The right front arm of a folding quadcopter holds a rotor drive and swings back 116.8°. Datum, in mm: hinge axis and underside; x along the arm, y toward the nose. It turns on a spigot that tapers from 11.7 at z 0 to 11.55 at its top, z 7.3, and a 5.2 boss from z 12.4 to 14.5. Between them it must turn a sprung ring (13 N) by two 1.8 slots in its 11.4 skirt. A shim, 10 across and 0.5 thick, lies round the boss on top of the arm. Open, a wall stops its nose side at x 11 to 13.6. The rotor axis is at x 99.6, y 2.8; a 17.2 gear lies at z 12.8 to 14.6, its 5.1 neck leaving upward. The 8.5 motor stands 9.75 from that axis, 32° toward the nose, top at z 12.4, and needs air. A carrier holds motor and rotor shaft; its plate, 19.3 across round the rotor axis, lies at z 0 to 1 and passes thrust and landings to the arm. A lamp cover screws on below, 12.1 either side of the axis and 1.5 toward the motor. A strip 8.8 wide and 1 thick closes the beam from x 14 to 87.6, on 1.4 screws at x 29 and 66.6 whose cups reach up to z 6.5. Four leads, up to 1.1 thick and with plugs fitted, must pass the hinge. Thrust is 0.75 N; a landing puts 10 N on a foot 115 out. 100,000 are needed yearly.

Leads with plugs on cannot be threaded, so the whole arm is open underneath. That also lets the mould form its inside directly. ABS takes the knocks.

The beam is a channel 11 mm wide and 14 mm high with 1 mm walls. A 1.3 mm web runs from the barrel to x 26. Just beyond it the landing gives 10 N × 89 mm, about 11 MPa.

The barrel is 14.6 mm outside and closed by a 1.7 mm lid, which bears on the boss and backs the spring. Two pointed keys, 1.6 mm wide, enter the ring's slots. A bulkhead stands at x 12.4 to 13.8, where the wall stops the arm, so the thin side does not dent.

The leads pass round the outside of the barrel under a hood that is open below. The pod follows gear and motor with 1.25 mm walls. Four slots in the beam's top let the rotor blow air in toward the motor.

The part in FreeCAD (millimetres):

```python
"""Front right arm."""

import math
import FreeCAD as App
import Part
from FreeCAD import Vector

WALL = 1.0
THIN = 1.0  # wall of small mouldings and ribs
DRAFT = 1.0
FINE_DRAFT = 0.6  # ribs, bosses and bores
SHUT_OFF = 3  # edges of windows, where one half of the mould shuts on the other
CORNER_R, ROOT_R = 0.5, 0.3  # inside corners between walls, and at the roots of ribs and bosses
PLAY = 0.15  # between mouldings that only locate each other

SMALL_PILOT, SMALL_BOSS = 1.1, 3.2
BEAM_W, BEAM_H, BEAM_R = 11, 14, 3
VENT_COUNT, VENT_FIRST, VENT_PITCH, VENT_W, VENT_L = 4, 13, 4, 1.5, 7.4

# The arm's own x runs from the hinge along the beam, its z from the beam's underside.
PIVOT, HEADING, ROTOR = (29, -22), -34, (110, -80)
LOBE_HEADING = -66  # heading of the motor lobe
HOOD = (65, 115)  # own headings at which the wires meet the barrel and leave it
BARREL_D, BARREL_BORE, BARREL_LID, PIVOT_D, PIVOT_PLAY = 14.6, 11.6, 1.7, 5.2, 0.15
CEILING = BEAM_H - BARREL_LID
STOP_REACH, STOP_PAD = 13.6, 2.6  # the front arm opens against the lower shell, this far from its hinge
SHIM_D, SHIM_RIM = 10, 0.3
BARREL_KEY = (1.6, 4.75, 4.6)
KEY_LEAD = 0.9
ARM_COVER_FROM, ARM_COVER_SHORT, ARM_SCREW_IN, ARM_CUP_H = 14, 12, 15, 6.5
WIRE_PORT_W, WIRE_PORT_H = 6.5, 10  # for the wires and the motor's cooling air
BULKHEAD, WIRE_SIDE, WIRE_GAP, WIRE_WAY_H = (12.4, 13.8), 3.6, 1.5, 4.4
WEB_T, WEB_END = 1.3, 26
POD_D, POD_SIDE_H, POD_RIM_D, POD_H, POD_DISH = 21.4, 17.3, 18.2, 20.5, 1.3
LOBE = [(5, -8.1), (20.8, -4.9), (20.8, 4.9), (5, 8.1)]
LOBE_H, LOBE_CHAMFER, LOBE_EDGE = 16.3, 3, 0.7
POD_MOUTH, POD_WALL, POD_LID = 0.95, 1.25, 1.05
EAR, EAR_FOOT_D, EAR_FOOT_H, EAR_H = (1.5, 12.1), 4.8, 2.5, 8.2
FORK_X = 14.2
LEG_X = (16.2, 20.7)
SEAT_HEADING = 125
NECK_D = 5

ORIGIN, UP = Vector(0, 0, 0), Vector(0, 0, 1)

# The pod's place on the arm.
POD = App.Placement(
    App.Rotation(UP, -HEADING).multVec(Vector(*ROTOR, 0) - Vector(*PIVOT, 0)),
    App.Rotation(UP, LOBE_HEADING - HEADING))
POD_X = POD.Base.x


def at_pod(shape):
    """The shape, moved from the pod's own frame to its place on the arm."""
    return shape.transformed(POD.toMatrix())


def lean(height, draft):
    return abs(height) * math.tan(math.radians(draft))


def polar(r, angle):
    return r * math.cos(math.radians(angle)), r * math.sin(math.radians(angle))


def rect(x0, x1, y0, y1):
    return [(x0, y0), (x1, y0), (x1, y1), (x0, y1)]


def polygon(points):
    return Part.makePolygon(points + points[:1])


def outline(points, z, inset=0.0):
    """A closed polygon at height z, with every side moved inward by inset."""
    corners = [Vector(x, y, z) for x, y in points]
    sides = list(zip(corners, corners[1:] + corners[:1]))
    turn = math.copysign(1, sum(a.cross(b).z for a, b in sides))
    normals = [Vector(0, 0, turn).cross(b - a).normalize() for a, b in sides]
    return polygon([p + (m + n) * (inset / (1 + m.dot(n))) for p, m, n in zip(corners, normals[-1:] + normals, normals)])


def block(points, root, tip, draft=FINE_DRAFT, inset=0.0):
    """A prism that has its size at height root, and narrows toward height tip."""
    return Part.makeLoft([outline(points, root, inset), outline(points, tip, inset + lean(tip - root, draft))], True, True)


def turned(profile, at=(0, 0), seam=0):
    """A solid of revolution about the upright through at, from (radius, height) points, with its seam at the given heading."""
    face = Part.Face(polygon([Vector(r, 0, z) for r, z in profile]))
    return face.revolve(ORIGIN, UP, 360).rotated(ORIGIN, UP, seam).translated(Vector(*at, 0))


def peg(at, d, root, tip, draft=FINE_DRAFT, seam=0):
    """A round boss or core pin that has its size at height root, and narrows toward height tip."""
    return turned([(0, root), (d / 2, root), (d / 2 - lean(tip - root, draft), tip), (0, tip)], at, seam)


def bore(at, d, mouth, floor, lead=0.25):
    """A straight hole with a lead-in at its mouth."""
    way = math.copysign(1, floor - mouth)
    return turned([(0, mouth), (d / 2 + lead, mouth), (d / 2, mouth + way * lead), (d / 2, floor), (0, floor)], at)


def pilot(at, mouth, depth, lead=0.25):
    """The cored hole of a thread-forming screw, which has its size half way down. A negative depth goes downward."""
    r, taper, way = SMALL_PILOT / 2, lean(depth / 2, FINE_DRAFT), math.copysign(1, depth)
    return turned([(0, mouth), (r + taper + lead, mouth), (r + taper, mouth + way * lead), (r - taper, mouth + depth), (0, mouth + depth)], at)


def across(points, x0, x1):
    """A (y, z) profile drawn out along x."""
    return Part.Face(polygon([Vector(x0, y, z) for y, z in points])).extrude(Vector(x1 - x0, 0, 0))


def inside_corners(part, where):
    """The edges along which two faces meet in a notch, chosen by their middles."""
    met, corners = {}, []
    for face in part.Faces:
        for edge in face.Edges:
            key = edge.hashCode()
            if key in met:
                middle = edge.valueAt(edge.getParameterByLength(edge.Length / 2))
                if where(middle):
                    one, other = [f.normalAt(*f.Surface.parameter(middle)).normalize() for f in (face, met[key])]
                    if one.getAngle(other) > math.radians(40):
                        # beside a notch there is material, beside an outer edge there is none
                        beside = middle + (one - other).normalize() * 0.01
                        if part.isInside(beside, 1e-4, False):
                            corners.append(edge)
            met[key] = face
    return corners


def around(point, places, reach):
    """Whether the point or its mirror image lies, in plan, within reach of one of the places."""
    return any(math.hypot(abs(point.x) - x, point.y - y) < reach for x, y in places)


def screw_post(at, root, tip, depth):
    """A boss whose size holds at its tip, with a pilot hole."""
    return peg(at, SMALL_BOSS, tip, root, -FINE_DRAFT).cut(pilot(at, tip, math.copysign(depth, root - tip)))


def pod_plan(inset, root, tip, draft):
    """The pod's two-lobed outline as a drafted prism."""
    return peg((0, 0), POD_D - 2 * inset, root, tip, draft).fuse(block(LOBE, root, tip, draft, inset)).removeSplitter()


def pod_body(inset):
    """Round gear housing and motor lobe; with an inset, the room inside."""
    lid, r = min(inset, POD_LID), POD_D / 2 - inset
    side, rim, dish = r - lean(POD_SIDE_H, DRAFT), POD_RIM_D / 2, POD_H - POD_DISH
    if inset:
        drum = turned([(0, 0), (r, 0), (side, POD_SIDE_H - lid / 2), (side - 1, dish - lid), (0, dish - lid)], seam=SEAT_HEADING)
    else:
        drum = turned([(0, 0), (r, 0), (side, POD_SIDE_H), (rim + 0.1, dish - 0.3), (rim, POD_H), (rim - THIN, POD_H), (rim - THIN - 0.3, dish), (0, dish)])
    lobe = block(LOBE, 0, LOBE_H - lid, DRAFT, inset)
    top = [e for e in lobe.Edges if e.CenterOfMass.z > LOBE_H - lid - 0.01]
    lobe = lobe.makeChamfer(LOBE_CHAMFER - 0.6 * inset, [max(top, key=lambda e: e.CenterOfMass.x)])
    rails = [e for e in lobe.Edges
             if e.CenterOfMass.z > 1 and e.CenterOfMass.x > LOBE[0][0] + 1 + inset and abs(e.CenterOfMass.y) > 1]
    lobe = lobe.makeFillet(CORNER_R if inset else LOBE_EDGE, rails)
    return drum.fuse(lobe).removeSplitter()


def ears(d, root, tip, draft=DRAFT):
    """The screw ear on each side of the pod, webbed to its wall."""
    x, y = EAR
    web = block(rect(x - d / 2 + 0.3, x + d / 2 - 0.3, POD_D / 2 - 1.2, y), root, tip, draft)
    ear = peg(EAR, d, root, tip, draft, seam=-90).fuse(web).removeSplitter()
    return [ear, ear.mirror(ORIGIN, Vector(0, 1, 0))]


EAR_HOLES = [EAR, (EAR[0], -EAR[1])]


def beam(inset):
    end = POD_X - (0 if inset else 3)
    half, top, r = BEAM_W / 2 - inset, BEAM_H - inset, BEAM_R - inset
    z = top - r
    y = half - lean(z, DRAFT) - r / math.cos(math.radians(DRAFT))
    right = [Vector(0, y, z) + Vector(0, *polar(r, a)) for a in (DRAFT, 45 + DRAFT / 2, 90)]
    left = [Vector(0, -p.y, p.z) for p in reversed(right)]
    foot = [Vector(0, -half, 0), Vector(0, half, 0)]
    section = Part.Wire([
        Part.LineSegment(foot[0], foot[1]).toShape(),
        Part.LineSegment(foot[1], right[0]).toShape(),
        Part.Arc(*right).toShape(),
        Part.LineSegment(right[2], left[0]).toShape(),
        Part.Arc(*left).toShape(),
        Part.LineSegment(left[2], foot[0]).toShape()])
    bar = Part.Face(section).extrude(Vector(end, 0, 0))
    return bar.common(block(rect(0, end + 1, -BEAM_W, BEAM_W), 0, BEAM_H + 1, DRAFT))


def tongue():
    """It joins the beam to its barrel, and runs out along the barrel's side without a kink."""
    near, far, end = -BEAM_W / 2 + 0.1, BEAM_W / 2 - 0.2, STOP_REACH - STOP_PAD
    side = [(0, 0.2 - BARREL_D / 2), (1.2, 0.1 - BARREL_D / 2), (end, near)]
    return block([*side, (end, far), (0, far)], 0, BEAM_H - BEAM_R, DRAFT)


def barrel_bore():
    """The inside of the barrel."""
    return peg((0, 0), BARREL_BORE + 2 * lean(CEILING, FINE_DRAFT), 0, CEILING)


def barrel_keys():
    """Two pointed ribs that drive the detent ring"""
    wide, inner, long = BARREL_KEY
    half, tip = wide / 2, CEILING - long
    point = across([(-half, CEILING), (-half, tip + KEY_LEAD), (-0.2, tip), (0.2, tip), (half, tip + KEY_LEAD), (half, CEILING)], 0, BARREL_D)
    key = point.common(block(rect(inner, BARREL_BORE / 2 + 0.5, -half, half), CEILING, tip))
    return [key, key.rotated(ORIGIN, UP, 180)]


def hood(inset):
    """It leads the wires round the outside of the barrel, and is open underneath so that they are laid in with their plug on"""
    (meets, leaves), high = HOOD, WIRE_WAY_H + WALL - inset

    def plan(z):
        less = lean(z, FINE_DRAFT)
        r, end = BARREL_D / 2 + WIRE_GAP + WALL + 0.1 - inset - less, leaves + 10
        arc = [Vector(*polar(r, a), z) for a in (meets, (meets + end) / 2, end)]
        inward = Vector(*polar(1, meets - 90), 0)
        foot = arc[0] + inward * ((arc[0].y - WIRE_SIDE + WIRE_GAP / 2) / -inward.y)
        path = [arc[2], Vector(0, 0, z), foot, arc[0]]
        return Part.Wire([Part.Arc(*arc).toShape(), *(Part.LineSegment(a, b).toShape() for a, b in zip(path, path[1:]))])

    # its mouth leans for the mould, and the room runs out past it
    mouth = block(rect(-30, 30, -30, 0.1 + 0.3 * (inset == WALL)), -1, BEAM_H, SHUT_OFF + 1)
    return Part.makeLoft([plan(0), plan(high)], True, True).common(mouth.rotated(ORIGIN, UP, leaves))


def root_ribs():
    """A web that carries a landing from the beam into the barrel, and a bulkhead where the stop bears, with a slot for the wires"""
    (start, end), near, lane = BULKHEAD, -BEAM_W / 2, WIRE_SIDE - WIRE_GAP / 2
    bulkhead = block(rect(start, end, near, near + BEAM_W), BEAM_H, 0).cut(
        block(rect(start - 1, end + 1, lane - WEB_T / 2, near + BEAM_W - WALL), 0, WIRE_WAY_H))
    within = (start + end) / 2
    side = across([(0, 0), (within, 0), (within, THIN + PLAY), (end + 4, THIN + PLAY), (WEB_END, BEAM_H - 3), (WEB_END, BEAM_H), (0, BEAM_H)],
                  -BEAM_W, BEAM_W).rotated(ORIGIN, UP, -90)
    web = block(rect(0, WEB_END + 1, lane - WEB_T, lane), BEAM_H, 0).common(side)
    return [bulkhead, web]


def carrier_seats():
    """Ribs in the pod that take thrust and landing loads from the carrier"""
    drum = block(rect(POD_D / 2 - POD_WALL - 0.45, POD_D / 2, -0.55, 0.55), THIN, POD_H, -FINE_DRAFT)
    lobe = [block(rect(LEG_X[0] - 0.8, LEG_X[0] + 0.3, s * 2, s * 8), THIN, POD_H, -FINE_DRAFT) for s in (1, -1)]
    body = pod_body(POD_WALL / 2)
    return [rib.common(body) for rib in (*lobe, drum.rotated(ORIGIN, UP, SEAT_HEADING), drum.rotated(ORIGIN, UP, -SEAT_HEADING))]


def arm_room():
    """Channel, root and pod, as they open to the underside."""
    channel = beam(WALL).cut(at_pod(peg((0, 0), POD_D + 0.2, 0, BEAM_H, -FINE_DRAFT)))
    port = block(rect(POD_X - 15, POD_X - 4, -WIRE_PORT_W / 2, WIRE_PORT_W / 2), 0, WIRE_PORT_H)
    return channel.fuse([port, hood(WALL), at_pod(pod_body(POD_WALL))]).removeSplitter()


ARM_SCREWS = [(ARM_COVER_FROM + ARM_SCREW_IN, 0), (POD_X - ARM_COVER_SHORT - ARM_SCREW_IN - 6, 0)]


def arm_openings():
    """Open to the top: vents, the neck's hole and the pivot hole."""
    vents = [block(rect(at - VENT_W, at, -VENT_L / 2, VENT_L / 2), BEAM_H + 1, BEAM_H - 2)
             for at in (POD_X - VENT_FIRST - k * VENT_PITCH for k in range(VENT_COUNT))]
    return [*vents, bore((0, 0), PIVOT_D + PIVOT_PLAY, BEAM_H, CEILING),
            at_pod(peg((0, 0), NECK_D + 0.8, POD_H, POD_H - POD_DISH - POD_LID, 0))]


def make_arm():
    room, to_pod = arm_room(), POD.inverse()

    def inside(p):
        return p.z > WIRE_WAY_H + 0.1 and room.isInside(p, 0.01, True)

    def lane(p):  # the wires need all of it
        return p.x < BULKHEAD[1] - 0.5 and p.y > WIRE_SIDE - WIRE_GAP / 2 - 0.1

    def beam_root(p):
        own = to_pod.multVec(p)
        return (own.x < 0 and not around(own, [(0, 0)], POD_D / 2) and not lane(p)
                and not around(p, ARM_SCREWS, SMALL_PILOT) and inside(p))

    def barrel_ceiling(p):
        return around(p, [(0, 0)], BARREL_BORE / 2 + 0.05) and p.z > CEILING - 0.1

    def seat_root(p):
        return FORK_X < to_pod.multVec(p).x < LEG_X[0] - 0.5 and inside(p)

    part = beam(0).fuse([peg((0, 0), BARREL_D, 0, BEAM_H), tongue(), hood(0)]).removeSplitter()
    pod = [pod_body(0), *ears(EAR_FOOT_D, 0, EAR_FOOT_H), *ears(SMALL_BOSS + 0.3, 0, EAR_H)]
    part = part.fuse([at_pod(s) for s in pod]).removeSplitter()
    hollow = room.cut([peg((0, 0), BARREL_D + 0.1, 0, BEAM_H, -FINE_DRAFT, seam=180), *root_ribs()]).removeSplitter()
    part = part.cut(hollow.Solids).removeSplitter()
    posts = [screw_post(at, BEAM_H - WALL / 2, ARM_CUP_H, BEAM_H - WALL / 2 - ARM_CUP_H) for at in ARM_SCREWS]
    part = part.fuse(posts).removeSplitter()
    part = part.makeFillet(ROOT_R, inside_corners(part, beam_root))
    part = part.cut(at_pod(pod_plan(POD_MOUTH, 0, THIN, DRAFT))).removeSplitter()  # seat of the motor carrier
    part = part.cut([barrel_bore(), bore((0, 0), BARREL_BORE + 0.1, 0, 1, 0.35)]).removeSplitter()
    part = part.makeFillet(CORNER_R, inside_corners(part, barrel_ceiling))
    part = part.fuse([*barrel_keys(), *(at_pod(rib) for rib in carrier_seats())]).removeSplitter()
    part = part.makeFillet(ROOT_R, inside_corners(part, seat_root))
    rim = turned([(SHIM_D / 2 + 0.1, BEAM_H), (SHIM_D / 2 + 0.2, BEAM_H + SHIM_RIM),
                  (SHIM_D / 2 + 1.2, BEAM_H + SHIM_RIM), (SHIM_D / 2 + 1.3, BEAM_H)])  # centres the shim
    part = part.fuse(rim).removeSplitter()
    part = part.cut([at_pod(pilot(at, 0, EAR_H - 1.4)) for at in EAR_HOLES])
    return part.cut(arm_openings()).removeSplitter()


shape = make_arm()

result = shape.mirror(ORIGIN, Vector(0, 1, 0))
Part.show(result)
```
